We need the door for the cell bay under a floor toy, 100,000 a year, used indoors.

Take x from the bay's centreline, y backward from its front wall, and heights from the ledge that carries the door. The bay is 44.4 x 55 mm. The recess round it spans x ±23.2, starts at y -1.0, is 1.8 deep and is open at the rear.

At x ±12, openings 6.4 wide and 0.9 high above the ledge lead forward over a bar. The bar's rear edge is at y -1.7, its top is 0.6 below the ledge, and the room over it ends at y -3.7.

An M2.5 insert faces down at x -13, y 59.4, in a boss level with the ledge. Its screw is necked to 1.8 mm under a 5 mm head and must stay with the door. Undone, it lets the door slide back 1.8 mm.

Cells up to 14.5 mm across lie with their axes 7.7 above the ledge.

The door has to hook in at the front, take one screw at the rear and keep that screw. I mould it in ABS as a 1.6 mm plate, 46 mm wide, which leaves 0.2 mm at each side of the recess.

Two tabs, 6 mm wide, reach 1.5 mm over the bar. Sliding the door back 1.8 mm frees them with 0.3 mm to spare. A rounded tongue, 6 mm wide, carries the screw hole out to the insert.

That hole is 2.1 mm across. The M2.5 thread is driven through it once, and the 1.8 mm neck then turns freely while the thread cannot fall back out.

Two ribs stand 0.45 mm above the plate. They just touch a cell of the greatest diameter, so the cells cannot drop onto the door. Three grooves, 0.4 mm deep, give a thumb some grip for the slide.

The part in FreeCAD (millimetres):

```python
"""Battery door, as fitted: the bay's front wall is at y -20.5, the ledge at z 7, and the door's outer face looks down."""

import FreeCAD as App
import Part
from FreeCAD import Vector

CELL_D = 14.3
CELL_Z = 14.7
BAY_HALF = 22.2
BAY_FRONT = -20.5
BAY_BACK = 34.5
DOOR_Z = (5.4, 7)
DOOR_SCREW = (-13, 38.9)
DOOR_TABS = (-12, 12)
DOOR_TAB_W = 6
DOOR_TONGUE = 6
DOOR_LIP_D = 2.1
Z = Vector(0, 0, 1)


def rect(a0, a1, b0, b1):
    return [(a0, b0), (a1, b0), (a1, b1), (a0, b1)]


def pad(axis, points, start, end):
    """An extrusion of a polygon along x or z: a rib, a lug or a pocket."""
    if axis == "x":
        corners = [Vector(start, a, b) for a, b in points]
        way = Vector(end - start, 0, 0)
    else:
        corners = [Vector(a, b, start) for a, b in points]
        way = Vector(0, 0, end - start)
    return Part.Face(Part.makePolygon(corners + corners[:1])).extrude(way)


def bore(at, way, d, length, lead=0.0):
    """A plain hole, with a lead-in at its mouth."""
    hole = Part.makeCylinder(d / 2, length, at, way)
    return hole.fuse(Part.makeCone(d / 2 + lead, d / 2, lead, at, way)) if lead else hole


low, high = DOOR_Z
door = pad("z", rect(-BAY_HALF - 0.8, BAY_HALF + 0.8, BAY_FRONT - 0.8, BAY_BACK + 0.5), low, high)
upright = [e for e in door.Edges if e.BoundBox.ZLength > 1]
door = door.makeFillet(0.8, upright)

r = DOOR_TONGUE / 2
sx, sy = DOOR_SCREW
added = [
    pad("z", rect(sx - r, sx + r, sy - 6, sy), low, high),
    Part.makeCylinder(r, high - low, Vector(sx, sy, low)),
]
for x in DOOR_TABS:
    tab = [(BAY_FRONT + 1.5, high - 0.5), (BAY_FRONT + 1.5, high), (BAY_FRONT + 0.5, high + 0.7), (BAY_FRONT - 3.2, high + 0.7), (BAY_FRONT - 3.2, high - 0.5)]
    added.append(pad("x", tab, x - DOOR_TAB_W / 2, x + DOOR_TAB_W / 2))
for y in (BAY_FRONT + 14, BAY_BACK - 14):
    added.append(pad("z", rect(-BAY_HALF + 1, BAY_HALF - 1, y - 0.6, y + 0.6), high, CELL_Z - CELL_D / 2 - 0.1))
door = door.multiFuse(added).removeSplitter()

for y in (BAY_BACK - 9, BAY_BACK - 6.5, BAY_BACK - 4):  # grip
    door = door.cut(pad("z", rect(-7, 7, y - 0.6, y + 0.6), low - 1, low + 0.4))
door = door.cut(bore(Vector(sx, sy, low), Z, DOOR_LIP_D, 3, 0.25))

result = door.removeSplitter()
Part.show(result)
```
